Two drains open in the flat underside of a laboratory instrument, 12 mm above the bench. A removable catcher is needed below them that leads the liquid out onto the bench, so that it never stands against the underside. Measured from the case's front left corner (x to the right, y to the back), the drains are 10 mm holes at (218,75) and (218,57). Two magnets, 6 mm across and 3 mm thick, sit flush in the underside at (110,105) and (195,55) and are to hold the catcher through matching magnets. It must pull out to the front without tools. Feet 31 mm across stand at (55,68), (55,344), (530,49) and (530,344). The underside's front edge lies at y = 26; the wall above it rises to 55 mm over the bench, where the case juts out to the front. It meets water, buffers and 70% ethanol; 1,000 are needed a year.

The 12 mm under the instrument sets the height: the tray is 8 mm deep and clears the bench by 4 mm. It covers x 72 to 233 and y 30 to 130, which takes in both drains and both magnets and passes the left foot by 1.5 mm as it slides out.

As drawn, though, it can't be pulled out by hand: its front wall is smooth, stands 4 mm behind the underside's front edge and leaves a finger only the 4 mm below it. Before it is made, the floor needs a tongue at the middle of the front, 25 mm wide and 2 mm thick, that runs forward to y = 5 and ends in a 2 mm thick lip, turned up to the height of the rim. That leaves a finger 19 mm between the lip and the case wall. Above the tongue the tray's front wall must lean back by 2° as it rises, not forward as drawn, or the mould can't draw out of the gap behind the lip.

It is moulded in ABS, with 2 mm floor and walls and 2° of draft. Each magnet sits flush with the rim in a 10 mm boss, so the pairs meet face to face. The bosses are cored from below, which leaves a 2 mm web under the magnet instead of a thick lump that would sink. A 6 mm hole, 10 mm from the back edge, lets the liquid out before the tray can fill. The price is a wet bench, which has to be wiped.

The part in build123d (millimetres):

```python
"""Tray."""

import math
from build123d import *

ADD, CUT = Mode.ADD, Mode.SUBTRACT
sin, cos, tan = (lambda a, f=f: f(math.radians(a)) for f in (math.sin, math.cos, math.tan))
DRAFT = 2
BASE_Z = 12
TRAY_X, TRAY_Y, TRAY_Z = (72, 233), (30, 130), 4
TRAY_MAGNETS = [(110, 105), (195, 55)]
MAGNET = (6, 3)


def mid(span):
    return sum(span) / 2


def grown(span, by):
    return span[0] - by, span[1] + by


def box_points(x, y, r=0):
    return [(x[0], y[0], r), (x[1], y[0], r), (x[1], y[1], r), (x[0], y[1], r)]


def prism(outline, z, draft=0, on=Plane.XY):
    """An outline drawn from z[0] to z[1]; draft narrows it on the way."""
    solid = Solid.extrude_taper(outline, (0, 0, abs(z[1] - z[0])), draft) if draft else Solid.extrude(outline, (0, 0, abs(z[1] - z[0])))
    return (solid if z[1] > z[0] else solid.mirror(Plane.XY)).moved(on.location * Pos(0, 0, z[0]))


def rounded(points, r=0):
    """A face through points; a third number, or r, rounds that corner."""
    ring = [(Vector(p[:2]), (*p, r)[2]) for p in points]
    if sum(a.cross(b).Z for (a, _), (b, _) in zip(ring, ring[1:] + ring[:1])) < 0:
        ring.reverse()
    turns = []
    for k, (p, radius) in enumerate(ring):
        a, b = ((ring[j % len(ring)][0] - p).normalized() for j in (k - 1, k + 1))
        half = a.get_angle(b) / 2
        turns.append([p + a * radius / tan(half), p + (a + b).normalized() * (radius / sin(half) - radius), p + b * radius / tan(half)] if radius else [p])
    edges = []
    for turn, following in zip(turns, turns[1:] + turns[:1]):
        edges += [Edge.make_three_point_arc(*turn)] if len(turn) == 3 else []
        edges += [Edge.make_line(turn[-1], following[0])] if (turn[-1] - following[0]).length > 1e-6 else []
    return Face(Wire(edges))


def brick(x, y, z, r=0, draft=0, on=Plane.XY):
    return prism(rounded(box_points(x, y, r)), z, draft, on)


def block(x, y, z, r=0, draft=0, on=Plane.XY, mode=ADD):
    add(brick(x, y, z, r, draft, on), mode=mode)


def rod(at, d, z, draft=0, on=Plane.XY):
    high = abs(z[1] - z[0])
    plane = Plane((*at, z[0]), z_dir=(0, 0, z[1] - z[0]))
    return (Solid.make_cone(d / 2, d / 2 - high * tan(draft), high, plane) if draft else Solid.make_cylinder(d / 2, high, plane)).moved(on.location)


def bosses(points, d, z, draft=0, on=Plane.XY, mode=ADD):
    add([rod(at, d, z, draft, on) for at in points], mode=mode)


def holes(points, d, z, draft=0, on=Plane.XY):
    bosses(points, d, z, draft, on, CUT)


def tray_hollows():
    return [rod(at, 6, (TRAY_Z, BASE_Z - MAGNET[1] - 2), 1) for at in TRAY_MAGNETS]


with BuildPart() as tray:
    block(TRAY_X, TRAY_Y, (BASE_Z, TRAY_Z), 2, DRAFT)
    block(grown(TRAY_X, -2), grown(TRAY_Y, -2), (BASE_Z, TRAY_Z + 2), 1.5, DRAFT, mode=CUT)
    fillet(tray.faces().filter_by(Plane.XY).sort_by(Axis.Z)[1].edges(), 1)
    bosses(TRAY_MAGNETS, 10, (TRAY_Z + 1, BASE_Z), 1)
    holes(TRAY_MAGNETS, MAGNET[0] + 0.1, (BASE_Z, BASE_Z - MAGNET[1]))
    add(tray_hollows(), mode=CUT)
    holes([(mid(TRAY_X), TRAY_Y[1] - 10)], 6, (TRAY_Z, TRAY_Z + 2))  # lets spills out onto the bench

result = tray.part
```
